We need the blank for the plate that identifies a painting robot's type. It goes on the back of the elbow housing, where there is a flat painted strip 36 mm high and about 160 mm long, with rounded edges above and below.

The plate must stay on and stay readable for the robot's life, through overspray and regular wiping with thinners. The housing behind it is under slight air pressure, so nothing may pierce its wall. The elbow swings past people during service, so the plate shouldn't catch gloves or cleaning cloths. Quantity: 300 a year.

Since the wall may not be pierced, the plate is glued, and its shape follows from that. It is thin, 0.46 mm, so its edge hardly stands above the paint and gives a cloth little to pull on. Corners of 2 mm radius don't lift or scratch as sharp ones would.

At 24 x 84 mm it stays within the flat strip, clear of the rounded edges where glue would not hold. That still gives 20 cm² for both glue and lettering.

Printed film would suffer from thinners, so the blank is bare 304 stainless sheet. Laser cutting needs no tool for 300 pieces. There are no holes, folds or other features.

Glue and paint alone leave a hazard: they cut the plate off from earth, in a place with solvent vapour. With about 0.2 mm of paint and glue behind it, the plate has some 270 pF. If a cloth rubs it up to 2 kV, its spark carries 0.5 mJ, and about 0.2 mJ can light the vapour. So the paint is scraped off a spot 10 mm across under the plate's middle, and the plate is glued there with electrically conductive epoxy. The ordinary glue goes all round that spot, not over it, and keeps thinners out. Once the glue has set, each plate is measured: it must have less than 1 megohm to the earthed housing. This doesn't pierce the wall, and the blank needs no feature for it, only a bare back.

The model, in build123d:

```python
"""Type plate."""

from build123d import *

LEAD = 0.5
DRILL_POINT = 0.6


def tap_drill(cut):
    return round(cut.size - cut.pitch + 0.01, 1)


def revolved(points, axis=Axis.Z):
    """A solid of revolution from (radius, height) corners, about z or x."""
    with BuildPart(mode=Mode.PRIVATE) as solid:
        with BuildSketch(Plane.XZ):
            Polygon(*(points if axis == Axis.Z else [(h, r) for r, h in points]), align=None)
        revolve(axis=axis)
    return solid.part


def cutter(cut):
    """The metal that one feature takes away."""
    top, floor = cut.above, -cut.depth
    if cut.kind == "face":
        return Solid.make_box(*cut.size, top, Plane((-cut.size[0] / 2, -cut.size[1] / 2, 0)))
    if cut.kind in ("pocket", "notch", "slot"):
        with BuildPart(mode=Mode.PRIVATE) as room:
            with BuildSketch(Plane.XY.offset(floor)):
                width, height, radius = cut.size
                SlotOverall(height, width, rotation=90) if 2 * radius == width else RectangleRounded(width, height, radius)
            extrude(amount=top - floor)
        return room.part
    if cut.kind == "spigot":
        r, outside = cut.size[0] / 2, cut.size[1] / 2
        return revolved([(r - LEAD - 1, 1), (r, -LEAD), (r, floor), (outside, floor), (outside, 1)])
    r = cut.size / 2
    rim = [(r + LEAD, top), (r, -LEAD)] if cut.kind in ("bore", "mouth") and cut.fit else [(r, top)]
    core, deeper = (tap_drill(cut) / 2, max(2 * cut.pitch, cut.drilled - cut.depth)) if cut.kind == "tap" else (r - 0.1, 1)
    pilot = [(core, floor), (core, floor - deeper)] if cut.kind in ("tap", "ream") and not cut.through else []
    outline = [*rim, (r, floor), *pilot]
    return revolved([(0, top), *outline, (0, outline[-1][1] - (DRILL_POINT * outline[-1][0] if cut.drilled else 0))])


def machine(cuts):
    """Takes a table of features out of the part that is being built."""
    for cut in cuts.values():
        tool = cutter(cut)
        add([cut.plane.location * Pos(spot) * tool for spot in cut.spots], mode=Mode.SUBTRACT)


def plate(width, height, radius, at=(0, 0)):
    """A rounded rectangle."""
    with BuildSketch(mode=Mode.PRIVATE) as outline:
        with Locations(at):
            RectangleRounded(width, height, radius)
    return outline.sketch


TYPE_PLATE = (24, 84, 0.46)  # its back stays bare: conductive epoxy under the middle earths it
outline = plate(*TYPE_PLATE[:2], 2)
thick = TYPE_PLATE[2]
holes = ()
windows = ()
cuts = None

with BuildPart() as part:
    with BuildSketch():
        add(outline)
        for points, d in holes:
            with Locations(*points):
                Circle(d / 2, mode=Mode.SUBTRACT)
        for window in windows:
            add(window, mode=Mode.SUBTRACT)
    extrude(amount=thick)
    machine(cuts or {})

result = part.part
```
